Dropped screws and glue roll across the top of our dispensing robot's base and get under the cover of its table drive. I need a barrier along each side of that drive, 600 a year in all.

Datum: the drive's centre line and the base's top surface. Guide blocks run out to 45 mm from the centre line, with their undersides 1.5 mm above the surface. The table's arms pass over the barrier from 47 mm outwards, undersides 8 mm above the surface. The cover's skirt hangs at 64.8 mm, its edge 14 mm up. The barrier fits between two end blocks 422 mm apart. M3 threads lie under the surface 51 mm from the centre line, at mid-length and 160 mm either way. It carries no load but gets wiped with solvent.

With no load to carry, an angle of 1.21 mm steel does the job: laser cut, bent once and powder coated against the solvent.

The upstand is 7 mm high, which leaves 1 mm under the passing arms; any gap left open there is a way in for small screws. Its outer face stands 60 mm from the centre line, inside the cover's skirt. The skirt's edge is 7 mm higher than the upstand's, so a straight slot of that height stays open, through which the arms pass. The strip stops screws and glue that roll along the surface; a screw that bounces can still get in.

The foot is 14 mm wide and points inwards. It ends at 46 mm, 1 mm short of the guide blocks. Three 3.4 mm holes take the M3 screws, whose low heads pass well below the arms. At 421.4 mm long the strip has 0.3 mm of play at each end, so it drops in without filing. The same strip, turned round, serves the other side.

The model, in OpenSCAD:

```openscad
// Y side strip. x = 0 is the upstand's outer face, 60 mm out from the drive's centre line; z = 0 is the base's top surface.

$fn = 96;

THIN = 1.21;
CLEARANCE_3 = 3.4;
STAGE_HALF = 223;
END_BLOCK_T = 12;
STRIP_X = 60;
STRIP_FOOT = 14;
STRIP_H = 7;
STRIP_SCREW = 51;
STRIP_SCREWS = [-160, 0, 160];

eps = 0.01;

function arc(c, r, from, to, n = $fn / 4) =
    [for (i = [0 : n]) let (a = from + (to - from) * i / n) c + r * [cos(a), sin(a)]];

// The section of a sheet with a foot along -x and an upstand, joined by a square bend of inside radius r.
module folded(foot, height, t, r) {
    centre = [-(r + t), r + t];
    polygon(concat(
        [[-foot, 0]],
        arc(centre, r + t, 270, 360),
        [[0, height], [-t, height]],
        arc(centre, r, 360, 270),
        [[-foot, t]]
    ));
}

module bore(d, start, end) {
    translate([0, 0, start - eps])
        cylinder(d = d, h = end - start + 2 * eps);
}

difference() {
    rotate([90, 0, 0])
        linear_extrude(2 * (STAGE_HALF - END_BLOCK_T - 0.3), center = true)
            folded(STRIP_FOOT, STRIP_H, THIN, THIN);

    for (y = STRIP_SCREWS)
        translate([STRIP_SCREW - STRIP_X, y, 0])
            bore(CLEARANCE_3, 0, THIN);
}
```
